The front end of a wheelchair's left side frame joins a strut, a caster, a footrest and a removable cross bar; 300 are needed a year. Measured from the middle of the strut's end face (x rearward, y up), the strut is 50 mm wide and 20 mm thick and rises rearward at 43°, with two M6 threads 12 mm and two 5 mm dowels 19.5 mm either side of its middle; the caster block bolts to the outer face with M8 threads at (-81, -19) and (-81, 9) and 8 mm dowels at (-81, -31) and (-81, 25); the footrest hinge sits on the inner face with an M8 thread at (-135.2, -20.8) and a 5 mm dowel at (-132.5, -4), and the folded footrest leans on an edge at y = 45. The 20 mm cross bar ends on the inner face at (-140, -47), is clamped by an M6 stud from outside and must come out forwards by hand, while the caster puts up to 1.1 kN upward 50 mm outboard of the strut's middle.

Four neighbours meet here at different angles, so I mill one 20 mm plate of 6061-T6, flush with the strut.

- **Strut joint:** two windows take the M6 heads against a 12 mm wall. An 8 mm hole behind each lets a straight key in. The caster's 55 N m twists the strut by 55 × cos 43° = 40 N m, which goes through the dowels, 39 mm apart: 1.0 kN each, or 53 MPa in shear.
- **Dowels:** each pair gets one round hole and one short slot pointing at it, so a small pitch error doesn't stop the joint from closing.
- **Caster and hinge screws:** their heads sink into 8.5 mm deep counterbores, on the inner face for the caster and on the outer for the hinge, so neither face has heads standing out.
- **Cross bar:** its stud enters a flared 7 mm slot from the front and drops 5 mm. It can't slide out forwards until it is lifted.

CAD program (build123d, mm):

```python
"""Left front plate."""

import math
from build123d import *

LEFT, RIGHT = SIDES = (-1, 1)
EDGE = 1
CLEAR = {3: 3.4, 4: 4.5, 5: 5.5, 6: 6.6, 8: 9}
ACCESS = {5: 5.5, 6: 8, 8: 8}  # holes through which a straight key reaches a cap screw
DOWEL = (5, 12)
DOWEL_EDGE = 5.5
SLOT_PLAY, SLOT_TRAVEL = 0.04, 0.25  # the second dowel of a pair slips into a slot: its room across and along the pair's line


def along(origin, angle, s, w=0):
    """The point s along and w to the left of a line through origin."""
    a = math.radians(angle)
    return (origin[0] + s * math.cos(a) - w * math.sin(a), origin[1] + s * math.sin(a) + w * math.cos(a))


def less(p, q):
    return (p[0] - q[0], p[1] - q[1])


def heading(p, q):
    return math.degrees(math.atan2(q[1] - p[1], q[0] - p[0]))


ORIGIN = (0, 0)
FRAME_T = 20
FACE = FRAME_T / 2
LEG_FOOT = (-781, 259)
LEG_ANGLE = 43
LEG_W = 50
END_SCREWS, END_WALL, WINDOW_W = (-12, 12), 12, {6: 17, 8: 20}  # M6 and M8 screws into the ends of legs and beams, seated in windows
LEG_WINDOWS = (48, 42)
WINDOW_R = 3.5
FRONT_X, FRONT_LOW, FRONT_TOP = -935, 191, 304
FRONT_BAR = (-921, 212)
BAR_SLOT = 7
BAR_DROP = 5
CASTER_D = 180
STEM_X = -862
TRAIL = 50
CASTER_AXLE = (STEM_X + TRAIL, CASTER_D / 2)
FORK_TOP = 124
STEM_COLLAR = 6
CASTER_SCREWS = (20, 48)
CASTER_DOWEL, CASTER_DOWELS = (8, 20), (8, 64)  # they set the stem upright and take a kerb's blow
CASTER_BLOCK_Z = CASTER_AXLE[1] + FORK_TOP + STEM_COLLAR
FOOT_HINGE = (-914, 252)
FOOT_TILT = 9
FOOT_BOLT = -14
FOOT_DOWEL = 3


def rounded(corners, origin=ORIGIN):
    """A polygon through (x, y) or (x, y, radius) corners."""
    with BuildSketch() as sketch:
        Polygon(*[less(c, origin) for c in corners], align=None)
        for c in corners:
            if len(c) > 2:
                fillet(sketch.vertices().sort_by_distance(less(c, origin))[0], c[2])
    return sketch.sketch


def slot(start, end, width):
    with BuildSketch() as sketch:
        with Locations(Location(((start[0] + end[0]) / 2, (start[1] + end[1]) / 2), heading(start, end))):
            SlotOverall(math.dist(start, end), width)
    return sketch.sketch


def plate(outline, thickness, edge=EDGE):
    """An outline extruded to both sides of XY, with chamfered rims."""
    with BuildPart() as part:
        extrude(outline, thickness / 2, both=True)
        if edge:
            rims = part.edges().filter_by(Plane.XY).group_by(Axis.Z)
            chamfer(rims[0] + rims[-1], edge)
    return part.part


def turned(profile):
    """A solid of revolution about Z through (radius, z) or (radius, z, corner radius) points."""
    with BuildPart() as part:
        revolve(Plane.XZ * rounded(profile), Axis.Z)
    return part.part


def bore(d, depth, lead=0):
    mouth = [(d / 2 + lead, 0), (d / 2, -lead)] if lead else [(d / 2, 0)]
    return turned([(0, 0), *mouth, (d / 2, -depth), (0, -depth)])


def cut(cutter, *places):
    with Locations(*places):
        add(cutter, mode=Mode.SUBTRACT)


def spot(point, z=0, way=(0, 0, 1)):
    """A place whose Z points out of the work."""
    return Location(Plane(origin=(*point, z), z_dir=way))


def top(point, z):
    return spot(point, z)


def under(point, z):
    return spot(point, z, (0, 0, -1))


def edgewise(point, angle, z=0):
    return spot(point, z, (*along(ORIGIN, angle, 1), 0))


def handed(part, side, about=Plane.XY):
    """The left piece as built, or its mirror image."""
    if side == LEFT:
        return part
    with BuildPart() as other:
        add(part)
        mirror(about=about, mode=Mode.REPLACE)
    return other.part


def end_windows(end, angle, length, m=6):
    """The two windows that take the heads of the screws into a bar's end; angle points away from the bar."""
    h = WINDOW_W[m] / 2
    with BuildSketch() as sketch:
        with Locations(*[Location(along(end, angle, END_WALL, w), angle) for w in END_SCREWS]):
            add(rounded([(0, -h, WINDOW_R), (length, -h, h - 0.5), (length, h, h - 0.5), (0, h, WINDOW_R)]))
    return sketch.sketch


def end_seats(end, angle):
    return [edgewise(along(end, angle, END_WALL, w), angle) for w in END_SCREWS]


def dowel_seats(middle, angle, width):
    """The two dowels of a butt joint, on its face; angle points out of the piece."""
    return [edgewise(along(middle, angle, 0, side * (width / 2 - DOWEL_EDGE)), angle) for side in SIDES]


def dowel_pair(seats, dowel=DOWEL, through=None):
    """Cuts what slips onto two pressed dowels: a hole that locates, and a slot that points at it and takes the twist."""
    (first, second), depth = seats, through or dowel[1] / 2 + 0.5
    width, reach = dowel[0] + SLOT_PLAY, (dowel[0] + SLOT_PLAY + SLOT_TRAVEL) / 2
    cut(bore(dowel[0], depth), first)
    cut(plate(slot((-reach, 0), (reach, 0), width), depth, 0), Location(Plane(second.position, first.position - second.position, Plane(second).z_dir)) * Pos(Z=-depth / 2))


def key_ways(m, seats):
    """Cuts the access holes from the screws' seats out through the far side of their windows."""
    cut(bore(ACCESS[m], 200), *[seat * Pos(Z=200) for seat in seats])


def end_joint(end, angle, width, m=6):
    """Cuts what a plate has for a bar's end; angle points away from the bar."""
    cut(bore(CLEAR[m], END_WALL), *end_seats(end, angle))
    dowel_pair(dowel_seats(end, angle + 180, width))


FOOT_BOLT_AT, FOOT_DOWEL_AT = (along(FOOT_HINGE, -FOOT_TILT, 0, w) for w in (FOOT_BOLT, FOOT_DOWEL))
CASTER_BOLTS, CASTER_PINS = ([(STEM_X, CASTER_BLOCK_Z + h) for h in heights] for heights in (CASTER_SCREWS, CASTER_DOWELS))
WELL = 8.5  # depth of an M8 counterbore


def bar_slot():
    """The star knob's stud enters through a flared mouth and drops to the slot's floor."""
    x, h, floor = FRONT_BAR[0], BAR_SLOT / 2, FRONT_BAR[1] - 3
    sill, roof, throat = floor + BAR_DROP, floor + BAR_DROP + BAR_SLOT, FRONT_X + 4
    return rounded([(throat - 5, sill - 3.5), (throat, sill), (x - h, sill), (x - h, floor, h - 0.1), (x + h, floor, h - 0.1), (x + h, roof, h), (throat, roof), (throat - 5, roof + 3.5)], LEG_FOOT)


side = LEFT

upper, lower = (along(LEG_FOOT, LEG_ANGLE, 0, w * LEG_W / 2) for w in (1, -1))
heel = (lower[0] - (lower[1] - FRONT_LOW) / math.tan(math.radians(LEG_ANGLE)), FRONT_LOW)
with BuildSketch() as outline:
    add(rounded([(FRONT_X, FRONT_LOW, 4), (*heel, 20), lower, upper, (-825, upper[1], 8), (-837, FRONT_TOP, 10), (FRONT_X, FRONT_TOP, 20)], LEG_FOOT))
    add(end_windows(ORIGIN, LEG_ANGLE + 180, LEG_WINDOWS[0]), mode=Mode.SUBTRACT)
    add(bar_slot(), mode=Mode.SUBTRACT)
with BuildPart() as part:
    add(plate(outline.sketch, FRAME_T))
    end_joint(ORIGIN, LEG_ANGLE + 180, LEG_W)
    key_ways(6, end_seats(ORIGIN, LEG_ANGLE + 180))
    dowel_pair([top(less(p, LEG_FOOT), FACE) for p in CASTER_PINS], CASTER_DOWEL)
    for place in (top(less(FOOT_BOLT_AT, LEG_FOOT), FACE), *(under(less(p, LEG_FOOT), -FACE) for p in CASTER_BOLTS)):
        cut(bore(CLEAR[8], FRAME_T), place)
        cut(bore(14, WELL), place)
    cut(bore(5, 8), under(less(FOOT_DOWEL_AT, LEG_FOOT), -FACE))  # dowel that clocks the hinge block

result = handed(part.part, side)
```
